The fixed frame of a bench shaker's drive also steadies the instrument, so it should weigh 2 kg or more; 2,000 are needed a year. From the motor's axis and the frame's top face, it holds a 57 mm motor from below (face at z = -9, spigot 25 mm, four M4 on a 38 mm circle) and three 608 bearings, 22 x 7 mm, flush with the top at 50 mm radius and 90, 210 and 330 degrees, in position within 0.03 mm. Each bearing is pulled up with as much as 45 N while a spring pushes the motor down with 96 N; the frame stands on a 3 mm plastic floor whose top is at z = -65, with 10.3 mm holes at (±62, 54) and (±62, -44), between 16 mm case posts at (±82, 63), and takes an earth lead and two cable mounts. On the motor's shaft a 38 mm hub turns 1 mm above the frame's top face, over the motor's screws.

Weight and stiffness are wanted in one piece, so it is cast in iron. About 0.31 L × 7.2 kg/L = 2.2 kg.

- **Deck:** 150 x 124 x 16 mm, with 13 mm corner radii that clear the case posts. A 60 mm pocket lets the motor up to its seat and leaves 9 mm of iron over it. The motor's screw heads are sunk 4.5 mm.
- **Bearings:** the seats are 21.992 mm, a light press, and are bored in one set-up with the motor's spigot bore, because their spacing decides how freely the drive turns. A press fit alone shouldn't take the upward pull, so two M4 holes beside each seat take screws with washers that lap the outer ring.
- **Legs:** four of 18 mm, cast with draft. Each ends in a 10 mm pin, 3 mm long, that passes the floor, so its M5 screw tightens on iron and the plastic can't creep loose.

The model, in FreeCAD:

```python
"""Chassis."""

import math

import FreeCAD as App
import Part
from FreeCAD import Vector

BOTTOM = 10
DRAFT = 1
WALL = 3
CRANK_R = 50
CRANK_ANGLES, KEEPER_R, KEEPER_ANGLE = (90, 210, 330), 15.8, 110
CRANKS = [(CRANK_R * math.cos(math.radians(a)), CRANK_R * math.sin(math.radians(a))) for a in CRANK_ANGLES]
KEEPERS = [(x + KEEPER_R * math.cos(math.radians(a + b)), y + KEEPER_R * math.sin(math.radians(a + b)))  # screws whose washers lap the bearings' outer rings
           for (x, y), a in zip(CRANKS, CRANK_ANGLES) for b in (-KEEPER_ANGLE, KEEPER_ANGLE)]
CRANK_BEARING = (8, 12.5, 22)
BEARING_W = 7
CRANK_SEAT, SEAT_LEAD = CRANK_BEARING[2] - 0.008, 0.4  # M6 in the chassis
DECK, DECK_Y, DECK_T, DECK_Z, DECK_R, CAST_DRAFT = (150, 124), 5, 16, 78, 13, 2
LEGS, LEG_D, LEG_PIN = [(x, DECK_Y + y) for x in (-62, 62) for y in (-49, 49)], 18, 10
MOTOR_Z = 69
SPIGOT_D = 25
MOTOR_PCD = 38
MOTOR_HOLES = [(x * MOTOR_PCD / 2, y * MOTOR_PCD / 2) for x, y in ((1, 0), (0, 1), (-1, 0), (0, -1))]
POCKET_D, SCREW_SEAT, CRANK_HOLE = 60, 4.5, 16
EARTH, TIE_MOUNTS = (48, 56), [(-25, -48), (40, -48)]


def slope(angle):
    return math.tan(math.radians(angle))


def peg(place, d, h, draft=DRAFT):
    """A cone of diameter d at its tip, which stands h above the place (below it, if negative)."""
    root = d / 2 + abs(h) * slope(draft)
    return Part.makeCone(root, d / 2, abs(h), place, Vector(0, 0, h))


def bore(place, d, h):
    """A plain hole from the place, h upward (downward, if negative)."""
    return Part.makeCylinder(d / 2, abs(h), place, Vector(0, 0, h))


def lead_in(place, d, size):
    """The chamfer on a hole of diameter d that goes down from the place."""
    return Part.makeCone(d / 2 + size, d / 2, size, place, Vector(0, 0, -1))


def deck_outline(z):
    """The drafted deck's rounded outline at height z."""
    r = DECK_R + z * slope(CAST_DRAFT)
    x, y = DECK[0] / 2 - DECK_R, DECK[1] / 2 - DECK_R
    arcs = [Part.makeCircle(r, Vector(cx, DECK_Y + cy, z), Vector(0, 0, 1), a, a + 90)
            for cx, cy, a in ((x, y, 0), (-x, y, 90), (-x, -y, 180), (x, -y, 270))]
    edges = []
    for arc, following in zip(arcs, arcs[1:] + arcs[:1]):
        edges += [arc, Part.makeLine(arc.valueAt(arc.LastParameter), following.valueAt(following.FirstParameter))]
    return Part.Wire(edges)


def chassis_casting(stock=0):
    """Ballast deck on four legs, with stock on its top and under its legs. The top is z = 0."""
    deck = Part.makeLoft([deck_outline(stock), deck_outline(-DECK_T)], True, True)
    legs = [peg(Vector(x, y, -DECK_T), LEG_D - 2 * stock * slope(1), BOTTOM - DECK_Z + DECK_T - stock, 1)
            for x, y in LEGS]
    casting = deck.multiFuse(legs).removeSplitter()
    # the full circles where the legs meet the underside
    roots = [e for e in casting.Edges if len(e.Vertexes) == 1 and abs(e.CenterOfMass.z + DECK_T) < 1e-4]
    return casting.makeFillet(2, roots)


holes = [bore(Vector(0, 0, 0), SPIGOT_D + 0.02, -DECK_T),
         bore(Vector(0, 0, MOTOR_Z - DECK_Z), POCKET_D, -DECK_T)]
for x, y in MOTOR_HOLES:
    holes += [bore(Vector(x, y, 0), 4.5, -DECK_T), bore(Vector(x, y, 0), 2 * 4, -SCREW_SEAT)]
for x, y in CRANKS:
    holes += [bore(Vector(x, y, 0), CRANK_HOLE, -DECK_T),
              bore(Vector(x, y, 0), CRANK_SEAT, -BEARING_W),
              lead_in(Vector(x, y, 0), CRANK_SEAT, SEAT_LEAD)]
for x, y in [EARTH, *TIE_MOUNTS, *KEEPERS]:
    holes.append(bore(Vector(x, y, 0), 4, -DECK_T))
chassis = chassis_casting()
for hole in holes:
    chassis = chassis.cut(hole)

# each leg ends in a pin through the base's floor, so that its screw tightens on iron
for x, y in LEGS:
    tip = Vector(x, y, BOTTOM - DECK_Z)
    chassis = chassis.cut(bore(tip, 2 * LEG_D, WALL))
    chassis = chassis.fuse(Part.makeCylinder(LEG_PIN / 2, WALL, tip))
    chassis = chassis.cut(bore(tip, 5, 15))

result = chassis.removeSplitter()
Part.show(result)
```
